On the back of a pump unit, a five-way air plug enters an acetal socket, and this piece finishes the socket from outside: it keeps the O-rings in, gives the plug's latches something to hold, and traps the case wall against the socket's inner flange. The datum is the centre of the socket's 68 × 13 mm outer face, with z pointing out. Five 4 mm spigots enter at 11 mm pitch along x, through O-ring seats 6.4 mm across, and a 2.6 mm key pin enters at (5.5, 3.2). The plug's face stops at z = 1.8 mm. Its latch arms are 5 mm wide and 1.5 mm thick, with outer faces at x = ±31.1; they spring inward by 1.1 mm, and catches reaching 0.8 mm further out hook at z = −0.2. The wall's opening is 68.3 × 13.3 mm. Between its seats the socket's face is 1.6 mm thick and may be pierced. Air reaches 150 kPa at worst. Volume is 30,000 a year.

Pressure on five 6.4 mm seats pushes outward with 5 × 32 mm² × 0.15 MPa = 24 N, counting both the rings and the plug on its catches. The bezel must hold that for good, and nobody needs to take it off, so it is welded ultrasonically. That calls for acetal, like the socket.

Six pegs carry the load, 4 N each, and four of them stand beside the latches. The 2 mm tips locate the bezel in 2.1 mm holes. The thicker 2.5 mm roots then melt in, with 0.2 mm of interference a side.

The plate is 1.6 mm thick, which leaves 0.2 mm to the plug's face. At 74 × 18 mm it covers the wall's opening by more than 2 mm all round. The 4.4 mm spigot holes overlap each O-ring seat by 1 mm a side. The latch slots end at x = ±31.2, so the catches hold by 0.7 mm. It is injection moulded, with all but the back and the pegs in one half of the mould.

The model, in build123d:

```python
"""Socket bezel."""

from build123d import *

VALVE_PITCH = 11
PORTS = [VALVE_PITCH * k for k in range(-2, 3)]  # x of the five spigots
SOCKET_FLANGE = (74, 18)
SOCKET_WALL = 1.6
SPIGOT_D = 4
PLUG_WALL = 1.5
LATCH_X = 31.1
LATCH_WIDTH = 5
LATCH_TRAVEL = 1.1
KEY_PIN = (VALVE_PITCH / 2, 3.2)
KEY_PIN_D = 2.6
BEZEL_PEGS = [(side * x, y) for side in (-1, 1) for x, rows in ((1.5 * VALVE_PITCH, [-3.2]), (26.5, [-3.8, 3.8])) for y in rows]  # two stand beside each latch
PEG_D, PEG_LENGTH = 2, 1.4  # their tips locate the bezel for welding
SHEAR_STEP, SHEAR_DEPTH = 0.25, 0.9  # their thicker roots melt into the socket's holes


def post(x, y, start, end, diameter, draft=0.6):
    """A round post or hole that narrows from start to end."""
    with BuildPart() as cone:
        with BuildSketch(Plane.XY.offset(start)):
            with Locations((x, y)):
                Circle(diameter / 2)
        extrude(amount=end - start, taper=draft)
    return cone.part


def latch_slots(outer, start, end):
    inner = LATCH_X - PLUG_WALL - LATCH_TRAVEL
    with BuildPart() as slots:
        with Locations(*((side * (inner + outer) / 2, 0, (start + end) / 2) for side in (-1, 1))):
            Box(outer - inner, LATCH_WIDTH + 0.6, abs(end - start))
    return slots.part


with BuildPart() as bezel:
    with BuildSketch():
        RectangleRounded(*SOCKET_FLANGE, 5)
        with Locations(*((x, 0) for x in PORTS)):
            Circle(SPIGOT_D / 2 + 0.2, mode=Mode.SUBTRACT)
        with Locations(KEY_PIN):
            Circle(KEY_PIN_D / 2 + 0.2, mode=Mode.SUBTRACT)
    extrude(amount=SOCKET_WALL)
    chamfer(bezel.faces().sort_by(Axis.Z)[-1].edges(), 0.4)
    for x, y in BEZEL_PEGS:
        add(post(x, y, 0, -PEG_LENGTH, PEG_D, 3))
        add(post(x, y, 0, -SHEAR_DEPTH, PEG_D + 2 * SHEAR_STEP))
    add(latch_slots(LATCH_X + 0.1, 0, SOCKET_WALL), mode=Mode.SUBTRACT)

result = bezel.part
```
